The left breast of an exhibition robot's torso: a painted cover in front of the electronics. Origin on the floor at the robot's centre; x to its left, y backward.

- Tray behind it: front face at y −11, 4.5 mm holes at (x, z) 88, 1350; 88, 1470; 140, 1400, reached from behind.
- Centre covers end along 66, 1280; 67, 1325; 61, 1380; 59, 1447; 99, 1570.
- The flank cover ends along 92, 1290; 112, 1312; 135, 1325, then level. The back cover starts at y 12.5. Seams 1 mm.
- Neighbours' skins: x 195 at height 1410, x 201 at 1455, x 193 at 1505, where the top slopes; front at y −130 at height 1315, −136 at 1360 and −141 from 1410 to 1445, then sloping back to y −99 at 1505.
- Shoulder drive: upright axis at x 146, y 12. Its fixed frame end has 42 mm radius at heights 1516 to 1536. Above 1552 a bridge turns: its tail stays within 56 mm radius, and its long end sweeps over the cover from outward to forward. Its lead and their clamp hang down to 1532, 52 to 82 mm from the axis. The drive's case, 40 mm in radius, hangs below the frame to 1452.
- A visitor may push with 250 N at height 1500.
- No screws in view. 20 a year.

A double-curved, one-sided cover at 20 a year is a case for sintered PA12, 3 mm thick, filled and painted.

Screws come from behind the tray, so the front stays clean. Three 13 mm bosses run from the wall back to y −11 and hold M4 brass inserts. They also prop the wall: 250 N straight along a single boss is about 2 MPa. But height 1500 lies on the slope, and a push square to it throws 150 N sideways on bosses some 100 mm long. That bends them with about 23 MPa if all three share it, and about 70 MPa if one takes it alone; PA12 breaks near 48. What the 3 mm wall does between bosses under a hand, and whether it shares that load among them, is to be tested.

The top slopes down toward the arm, and the shoulder passes through it. An 89 mm opening about the drive's axis leaves 2.5 mm round the frame's end. Above height 1548 it widens to 116 mm, 2 mm clear of the bridge's tail. Alone, that cut would leave a feather edge: between the opening and the centre cover the wall would thin from 2.5 mm to nothing. So a ledge builds this strip up from beneath to a full 3 mm, from height 1545 to 1548; the frame below ends at 1536. The ledge also runs 3 mm on beneath the wall round the cut and rises to join it, as that wall's underside climbs to 1549.

The bridge's long end passes only 7 mm above the slope at its inner side, and 25 mm, which a finger needs, only from x 147 outward; its lead clears the slope by 9 mm. A finger there can be crushed. Sinking the cover would not cure it, as the frame's end itself lies 16 mm under the bridge. So a barrier 1 m high must keep visitors 1.5 m from the shoulders whenever the arms are live.

The edges follow the neighbours with 1 mm seams, and the rear edge lies at y 11.5. Along the flank cover, an edge that is only moved 1 mm up would leave 0.7 mm square across the steepest stretch. So it also moves 0.5 mm toward the robot's centre, which keeps the seam at 1 mm to within 0.1 mm. Shallow grooves 1.5 mm deep divide the surface, and a 28 × 13 mm slot pierces the upper slope.

The model, in CadQuery:

```python
"""Left chest."""

import math
import cadquery as cq

X, Y, Z = cq.Vector(1, 0, 0), cq.Vector(0, 1, 0), cq.Vector(0, 0, 1)
SPINE_Y = 12
SWING_X, SHOULDER_Z = 146, 1593
WALL = 3
SEAM = 1
GROOVE = 5
GROOVE_DEPTH = 1.5
INSERT_LENGTH = {3: 6, 4: 8}


def trimmed(solid, facets, inset=0):
    """The solid less what lies outside each facet (point, outward normal)."""
    for point, normal in facets:
        facet = cq.Workplane(cq.Plane(point, normal=normal)).workplane(offset=-inset)
        solid = solid.cut(facet.rect(1200, 1200).extrude(400))
    return solid


def bead(solid, line, across, d, rise):
    """A round strand of diameter d along a line that is seen from across (Y: x, z; X: y, z); its centre lies rise outside the solid's skin."""
    course = cq.Edge.makeSpline([cq.Vector(*p) for p in line])
    spots = []
    for u, v, _ in (course.positionAt(k / 8).toTuple() for k in range(9)):
        start = cq.Vector(u, 0, v) if across.y else cq.Vector(0, u, v)
        ray = cq.Edge.makeLine(start, start + across * 400)
        hit = max(ray.intersect(solid).Vertices(), key=lambda found: found.Center().dot(across))
        face = min(solid.Faces(), key=lambda f: f.distance(hit))
        normal = face.normalAt(hit.Center()).normalized()
        spots.append(hit.Center() + normal * (rise * math.copysign(1, normal.dot(across))))
    path = cq.Edge.makeSpline(spots)
    return cq.Workplane(cq.Plane(path.positionAt(0), normal=path.tangentAt(0))).circle(d / 2).sweep(path)


def section(z, x0, x1, y0, y1, n, mid):
    """The outline across Z at z: x0 to x1 wide at depth mid, y0 to y1 deep; n (behind, before) is 2 for an ellipse and more for a fuller shape."""
    x, half, edges = (x0 + x1) / 2, (x1 - x0) / 2, []
    for high, power in zip((y1 - mid, y0 - mid), n):
        turns = [k * math.pi / 400 for k in range(401)]
        rise = [abs(math.sin(t)) ** (2 / power) if 0 < k < 400 else 0 for k, t in enumerate(turns)]
        fine = [cq.Vector(x + half * math.copysign(abs(math.cos(t)) ** (2 / power), math.cos(t)), mid + high * r, z) for t, r in zip(turns, rise)]
        run = [0]
        for a, b in zip(fine, fine[1:]):
            run.append(run[-1] + (b - a).Length)
        points = [fine[0]]
        for k in range(1, 12):
            s = run[-1] * k / 12
            i = max(j for j, length in enumerate(run) if length <= s)
            points.append(fine[i] + (fine[i + 1] - fine[i]) * ((s - run[i]) / (run[i + 1] - run[i])))
        points.append(fine[-1])
        ways = [cq.Vector(0, way * high, 0).normalized() * (run[-1] / 12) for way in (1, -1)]
        edges.append(cq.Edge.makeSpline(points, tangents=ways, parameters=list(range(13)), scale=False))
    return cq.Wire.assembleEdges(edges)


def even(rows, count):
    """Rows at even steps, on curves that pass through the given ones and never overshoot them."""
    steps = [math.hypot(b[0] - a[0], max(abs(v - u) for u, v in zip(a[1:5], b[1:5]))) for a, b in zip(rows, rows[1:])]
    rates = [[(v - u) / h for u, v in zip(a, b)] for a, b, h in zip(rows, rows[1:], steps)]
    slopes = [rates[0], *([2 * p * q / (p + q) if p * q > 0 else 0 for p, q in zip(a, b)] for a, b in zip(rates, rates[1:])), rates[-1]]
    out = []
    for i in range(count):
        s, k = i * sum(steps) / (count - 1), 0
        while k < len(steps) - 1 and s > steps[k]:
            s, k = s - steps[k], k + 1
        t, h = s / steps[k], steps[k]
        out.append([(1 + 2 * t) * (1 - t) ** 2 * a + t * (1 - t) ** 2 * h * p + t * t * (3 - 2 * t) * b + t * t * (t - 1) * h * q for a, b, p, q in zip(rows[k], rows[k + 1], slopes[k], slopes[k + 1])])
    return out


def smooth(rows, n, inset=0, count=12):
    """A flowing solid along Z through rows (z, x0, x1, y0, y1, mid). With an inset it lies that far inside, and runs past both ends."""
    rows = even(rows, count)
    slope = lambda k, i: (rows[min(k + 1, count - 1)][i] - rows[max(k - 1, 0)][i]) / (rows[min(k + 1, count - 1)][0] - rows[max(k - 1, 0)][0])
    rows = [[r[0], *(r[i] + inset * math.hypot(1, slope(k, i)) * (1 if i % 2 else -1) for i in range(1, 5)), r[5]] for k, r in enumerate(rows)]
    rows[0][0] -= 0.3 * inset
    rows[-1][0] += 0.3 * inset
    return cq.Workplane(obj=cq.Solid.makeLoft([section(*r[:5], n, r[5]) for r in rows]))


def centred(rows, mid):
    """Rows (z, half width, y0, y1) of a symmetric body."""
    return [(z, -half, half, y0, y1, mid) for z, half, y0, y1 in rows]


BOSS = {3: 10, 4: 12}

SPINE = 40  # side of the square steel tube that the tray is screwed to
FRAME_T = 20
FRAME_TOP = 1536
FRAME_END = 42
FRAME_Z = FRAME_TOP - FRAME_T
TRAY_T = 3
TRAY_BACK = SPINE_Y - SPINE / 2
TRAY_FRONT = TRAY_BACK - TRAY_T
FRONT_BOSSES = [(88, 1470), (88, 1350), (140, 1400)]
TORSO_ROWS = centred([(1080, 135, -118, 106), (1150, 137, -121, 107), (1230, 142, -125, 111), (1315, 153, -130, 116), (1360, 174, -136, 119), (1410, 195, -141, 122), (1455, 201, -142, 123), (1505, 200, -141, 123), (1575, 196, -139, 121)], 4)
TORSO_FULLNESS = (2.5, 2.1)
TORSO_TOP, RIDGE_Z, STERNUM_Z, RIB_Z = 1562, 1447, 1380, 1325
TORSO_FACETS = [
    ((0, -139, RIDGE_Z), (0, -0.82, 0.57)),
    *(((s * 57, -139, RIDGE_Z), (s * 0.23, -0.8, 0.55)) for s in (1, -1)),
    *(((s * 74, 0, TORSO_TOP), (s * 0.43, 0, 0.9)) for s in (1, -1)),
    ((0, 62, TORSO_TOP), (0, 0.7, 0.7)),
    ((0, 0, TORSO_TOP), (0, 0, 1)),
]
COLLAR_EDGE = [(59, RIDGE_Z), (99, 1570)]
BREAST_EDGE = [(66, 1280), (67, 1325), (61, STERNUM_Z)]
RIB_SEAM = [(92, 1290), (112, 1312), (135, RIB_Z), (220, RIB_Z)]
CHEST_LINES = [[(160, 1474), (152, 1420), (122, 1368), (84, 1312)], [(70, 1384), (100, 1393), (134, 1412)], [(140, 1452), (110, 1440), (72, 1428)]]
CHEST_SIDE_LINES = [[(-52, 1340), (-46, 1410), (-42, 1478)], [(-18, 1340), (-14, 1410), (-12, 1470)]]
VENT_AT, VENT, VENT_TURN = (127, -86, 1494), (28, 13), 25
BRIDGE_HALF = 41


def torso_solid(inset=0):
    return trimmed(smooth(TORSO_ROWS, TORSO_FULLNESS, inset, 16), TORSO_FACETS, inset)


def shoulder_rod(d, z):
    """An upright rod on the shoulder's swing axis, from z to above the torso."""
    return cq.Workplane("XY", origin=(SWING_X, SPINE_Y, z)).circle(d / 2).extrude(1600 - z)


def shifted(edge, by):
    return [(x + by, z) for x, z in edge]


torso = torso_solid()
mid_wall = torso_solid(WALL / 2)

# the wall of the torso, opened for the end of the shoulder frame
# a ledge under the room for the bridge's tail, which would else slice the sloping wall to a feather edge; it joins the wall round that cut
bridge_z = SHOULDER_Z - BRIDGE_HALF - 4
chest = (
    torso.cut(torso_solid(WALL))
    .union(shoulder_rod(116 + 2 * WALL, bridge_z - WALL).intersect(mid_wall))
    .cut(shoulder_rod(2 * FRAME_END + 5, FRAME_Z - 30))
    .cut(shoulder_rod(116, bridge_z))
)

# the piece before the side seam
edge = [*shifted([*BREAST_EDGE, *COLLAR_EDGE], SEAM), (220, 1570), *((x - SEAM / 2, z + SEAM) for x, z in RIB_SEAM[::-1])]  # up and inward, so that the seam keeps its width where it is steep
chest = chest.intersect(cq.Workplane("XZ", origin=(0, SPINE_Y - SEAM / 2, 0)).polyline(edge).close().extrude(200 + SPINE_Y - SEAM / 2))

# the bosses that reach to the tray
seats = cq.Workplane("XZ", origin=(0, TRAY_FRONT, 0)).pushPoints(FRONT_BOSSES)
chest = chest.union(seats.circle((BOSS[4] + 1) / 2).extrude(200).intersect(mid_wall))

for lines, across in ((CHEST_LINES, -Y), (CHEST_SIDE_LINES, X)):
    for line in lines:
        chest = chest.cut(bead(torso.val(), line, across, GROOVE, GROOVE / 2 - GROOVE_DEPTH))

# heat-set inserts
inserts = cq.Workplane("XZ", origin=(0, TRAY_FRONT, 0)).pushPoints(FRONT_BOSSES).circle(4 / 2 + 0.5).extrude(INSERT_LENGTH[4] + 2)
chest = chest.cut(inserts)

# vent
point, normal = TORSO_FACETS[1]
facet = cq.Plane(point, normal=normal)
spot = cq.Vector(VENT_AT).projectToPlane(facet)
vent = (
    cq.Workplane(cq.Plane(spot, Z.cross(facet.zDir), facet.zDir))
    .placeSketch(cq.Sketch().rect(*VENT, angle=VENT_TURN).vertices().fillet(2))
    .extrude(2 * WALL, both=True)
)

result = chest.cut(vent)
```
